- Carries the upper end of an actuator on a worn arm device and lets it swing freely about an axis square to the arm.
- Below: a 2.5 mm aluminium strip with 4.5 mm holes at 10 mm pitch. At this hole the face is flat on one side and curves away at 67.5 mm radius on the other. The hole's middle is 6 mm from the strip's edge. There is 6 mm free underneath.
- Above: an acetal swivel, 8 mm thick with a 7 mm bore. It runs dry.
- A fork with a force transducer hangs from the swivel, centred on its mid-thickness. Its cheeks lie on both sides of the post, the nearer 5.5 mm from the post's axis; with the fork level they end 1.5 mm beyond that axis, in corners of 4 mm radius. The fork measures 18 mm square to the strip, and must clear the strip's face by 7 mm to leave room for tilt.
- Pull: 275 N at the swivel's mid-thickness, within 16° of the line along which the strip is straight.
- It must come off with hand tools. Sweat; 5 a year.

The fork sets the height: half its width plus 7 mm is 16 mm, so the swivel's shoulder is at 12.5 mm and its middle at 16.5 mm.

The pull then tips the post with 275 × 16.5 = 4.5 N m. An M4 screw alone would bend, so the post is a sleeve with a 4.2 mm bore, which the screw clamps with 3,000 N. On a flat seat the 12 mm foot stays closed up to about 3,000 × 1.65 = 4.9 N m. The margin is small, and smaller where the strip curves away, so this joint gets a pull test.

The journal is 6.9 mm for the 7 mm bore, and 8.4 mm long, so a washer under the screw's head leaves the swivel 0.4 mm of play. Clamping puts 3,000 / 16.6 = 181 MPa on its chamfered end under the washer, which stainless 303 takes. That steel also resists sweat and turns easily: the whole post is turned, drilled and parted from bar. Below the shoulder it tapers from 12 to 10 mm, which clears the rounded corner of the fork's nearer cheek by 0.1 mm.

CAD program (CadQuery, mm):

```python
"""Anchor post. Its screw clamps it to the strip with 3000 N, so that the foot stays flat and the screw is not bent. The swivel turns on its journal, under a washer."""

import cadquery as cq

HOLE = 4.2
FOOT_D, FOOT_H, POST_H, POST_NECK, JOURNAL_D, JOURNAL_L = 12, 1.5, 12.5, 10, 6.9, 8.4
EDGE = 0.3


def post_profile():
    """(radius, z) from the rim of the foot to the top."""
    return [(FOOT_D / 2, FOOT_H), (POST_NECK / 2, POST_H), (JOURNAL_D / 2, POST_H), (JOURNAL_D / 2, POST_H + JOURNAL_L - EDGE), (JOURNAL_D / 2 - EDGE, POST_H + JOURNAL_L)]


post = (
    cq.Workplane("XZ")
    .polyline([(HOLE / 2, 0), (FOOT_D / 2 - EDGE, 0), (FOOT_D / 2, EDGE), *post_profile(), (HOLE / 2, POST_H + JOURNAL_L)])
    .close()
    .revolve(360, (0, 0, 0), (0, 1, 0))
)

result = post
```
